- Passive link that keeps a palletizing robot's wrist level; one pin at each end, 1,370 mm apart.
- Each pin carries two 30206 taper bearings (30 × 62 × 17.25) and, on one side, a shaft seal 62 across and 8 wide. The neighbouring castings stand 3 mm off the link's ends.
- Worst standing pull: about 5 kN, from 180 kg and the wrist's own weight.
- Obstacle: with the forearm at its lowest, a round housing of 142 radius lies beside the link, in its plane. Its centre is 370 along from the rear pin and 156 below the pin line.
- The forearm drive carries part of its weight.
- Dust and splashes; 150 a year.

The obstacle decides the shape. It comes within 14 mm of the pin line, so a straight bar of useful depth would hit it. I crank the bar at both ends: it is 64 deep and runs from 18 to 82 above the pins, which leaves 32 mm of air.

The price is bending. The bar's middle lies 50 off the pull, so 5 kN gives 250 N m. The section is 46 thick with a channel 22 deep in one side, and sees about 11 MPa. That is little for A356-T6, which keeps the link light. The offset also makes it springier than a straight link would be.

Sand casting forms bar, channel and eyes in one, with draft to both sides of the parting. The eyes are 56 wide: from the middle, half a circlip, a bearing and the seal fill 26.25 of the 28. They are bored to 62, with a circlip groove in the middle that parts the two bearings.

The model, in build123d:

```python
"""Top link."""

import math
from functools import cache
from typing import NamedTuple
from build123d import *

FOREARM = 1370
DRAFT = 1.5
LEAD_IN = 0.5
FIT = 0.04  # under the diameter of a bore that takes a bearing's ring, a seal or a cap


class Taper(NamedTuple):
    """A tapered roller bearing to ISO 355, with the DIN 472 circlip, DIN 3760 seal and lock nut of its pair"""
    bore: float
    outer: float
    wide: float
    cone: float
    cup: float
    roller: float
    rollers: int
    angle: float
    lean: float
    apex: float
    reach: float
    corners: tuple
    clip: float
    groove: float
    land: float
    seal: float
    nut: tuple
    pitch: float


LINK_BEARING = Taper(30, 62, 17.25, 16, 14, 7.5, 16, 13.856, 11.927, -100.123, 111.295, (1, 1), 2, 65, 45, 8, (45, 9), 1.5)  # 30206
GROOVE_PLAY = 0.15
LINK_EYE_WIDE = 56
TOP_LINK_DEEP, TOP_LINK_RISE, TOP_LINK_CRANK, TOP_LINK_EYE = 64, 82, 118, 92
LINK_THICK, LINK_RIM, LINK_WEB, LINK_EDGE = 46, 16, 24, 5
CUT = Mode.SUBTRACT


def polar(radius, angle, about=(0, 0)):
    return about[0] + radius * math.cos(math.radians(angle)), about[1] + radius * math.sin(math.radians(angle))


def belt(*wheels):
    """The face inside a belt laid anticlockwise round wheels (x, y, radius); a negative radius presses in from outside."""
    spans = []
    for (x0, y0, r0), (x1, y1, r1) in zip(wheels, wheels[1:] + wheels[:1]):
        normal = math.degrees(math.atan2(y1 - y0, x1 - x0) - math.acos(max(-1, min(1, (r0 - r1) / math.hypot(x1 - x0, y1 - y0)))))
        spans.append((Vector(polar(r0, normal, (x0, y0))), Vector(polar(r1, normal, (x1, y1))), normal))
    edges = []
    for (x, y, r), (_, comes, first), (goes, onward, last) in zip(wheels, spans[-1:] + spans, spans):
        sweep_angle = (last - first) % 360 if r > 0 else -((first - last) % 360)
        straight = (onward - goes).length > 0.05
        if r:
            edges.append(Edge.make_three_point_arc(comes, polar(r, first + sweep_angle / 2, (x, y)), goes if straight else onward))
        if straight:
            edges.append(Edge.make_line(goes, onward))
    return Face(Wire(edges))


def bends(*corners):
    """The wheels that round off the inner corners (x, y, radius) of a run of straight lines."""
    wheels = []
    for before, (x, y, r), after in zip(corners, corners[1:], corners[2:]):
        a, b = (Vector(x, y) - Vector(*before[:2])).normalized(), (Vector(*after[:2]) - Vector(x, y)).normalized()
        centre = Vector(x, y) + (b - a).normalized() * (r / math.sqrt((1 + a.dot(b)) / 2))
        wheels.append((centre.X, centre.Y, math.copysign(r, a.cross(b).Z)))
    return wheels


def outline(*corners):
    """The face inside a polygon whose corners (x, y, radius) are rounded."""
    if sum(a[0] * b[1] - a[1] * b[0] for a, b in zip(corners, corners[1:] + corners[:1])) < 0:
        corners = corners[::-1]
    return belt(*bends(corners[-1], *corners, corners[0]))


def oblong(x0, x1, y0, y1, radius=0):
    return outline((x0, y0, radius), (x1, y0, radius), (x1, y1, radius), (x0, y1, radius))


def round_face(across, at=(0, 0)):
    return Face(Wire.make_circle(across / 2, Plane((*at, 0))))


def prism(face, start, end, along=Axis.Z, edge=0, taper=0):
    """A face drawn out from start to end. Along Y it is drawn as (x, z), along X as (y, z). edge rounds the end; taper is draft."""
    plane, way = (Plane.XY, 1) if along == Axis.Z else (Plane.XZ, -1) if along == Axis.Y else (Plane.YZ, 1)
    sketch = face.moved(plane.offset(way * start).location)
    heading = along.direction * math.copysign(1, end - start)
    with BuildPart() as solid:
        extrude(sketch, abs(end - start), dir=heading)
        if taper:
            draft(solid.faces().sort_by(along)[1:-1], Plane(sketch.center(), z_dir=heading), taper)
        if edge:
            fillet(solid.faces().sort_by(along)[-(end > start)].edges(), edge)
    return solid.part


def drafted(face, low, high, edge=0, parting=0, along=Axis.Z):
    """A face drawn out to both sides of a mould's parting, with draft."""
    with BuildPart() as solid:
        add(prism(face, parting, high, along, edge, DRAFT))
        add(prism(face, parting, low, along, edge, DRAFT))
    return solid.part


def disc(across, start, end, at=(0, 0), along=Axis.Z):
    return prism(round_face(across, at), start, end, along)


def turned(*profile):
    """A solid of revolution about Z from corners (diameter, z); a third number is the corner's chamfer."""
    corners = [Vector(p[0] / 2, 0, p[1]) for p in profile]
    points = []
    for k, (corner, given) in enumerate(zip(corners, profile)):
        beside = (corners[k - 1], corners[(k + 1) % len(corners)])
        points += [corner + (p - corner).normalized() * given[2] for p in beside] if len(given) > 2 else [corner]
    with BuildPart() as solid:
        revolve(Face(Wire.make_polygon(points)), Axis.Z)
    return solid.part


def frame(at, toward):
    """A place whose z axis points that way."""
    return Plane(at, z_dir=toward).location


def seat(across, mouth, floor, at=(0, 0), along=Axis.Z, lead=(LEAD_IN, 45)):
    """The room of a bored seat, with its lead-in."""
    way, wide = math.copysign(1, floor - mouth), across + 2 * lead[0] * math.tan(math.radians(lead[1]))
    room = turned((0, -5), (wide, -5), (wide, 0), (across, lead[0]), (across, abs(floor - mouth)), (0, abs(floor - mouth)))
    return room.moved(frame((at[0], mouth, at[1]) if along == Axis.Y else (*at, mouth), along.direction * way))


def clip_groove(bearing, middle, at=(0, 0)):
    half = (bearing.clip + GROOVE_PLAY) / 2
    return disc(bearing.groove, middle - half, middle + half, at)


def link_body(bar, channel, eye, long, stock):
    """A bar with a channel in its far side and an eye at each end."""
    half = LINK_THICK / 2
    with BuildPart() as link:
        add(drafted(bar, -half, half, LINK_EDGE))
        add(prism(channel, -half - 1, half - LINK_WEB, edge=4, taper=5), mode=CUT)
        for x in (0, long):
            add(drafted(round_face(eye, (x, 0)), -LINK_EYE_WIDE / 2 - stock, LINK_EYE_WIDE / 2 + stock))
    return link.part


def bore_eyes(long):
    for x in (0, long):
        for way in (-1, 1):
            add(seat(LINK_BEARING.outer - FIT, way * LINK_EYE_WIDE / 2, 0, (x, 0)), mode=CUT)
        add(clip_groove(LINK_BEARING, 0, (x, 0)), mode=CUT)


@cache
def top_link_body(stock=0):
    under = TOP_LINK_RISE - TOP_LINK_DEEP
    half = [(TOP_LINK_CRANK, TOP_LINK_RISE, 20), (-8, TOP_LINK_EYE / 2 - 4, 8), (-8, -30, 8), (28, -30, 8), (56, -3, 40), (TOP_LINK_CRANK + 10, under, 20)]
    bar = outline(*half, *[(FOREARM - x, y, r) for x, y, r in half[::-1]])
    channel = oblong(TOP_LINK_CRANK + 20, FOREARM - TOP_LINK_CRANK - 20, under + LINK_RIM - 2, TOP_LINK_RISE - LINK_RIM + 2, 12)
    return link_body(bar, channel, TOP_LINK_EYE, FOREARM, stock)


with BuildPart() as link:
    add(top_link_body())
    bore_eyes(FOREARM)

result = link.part
```
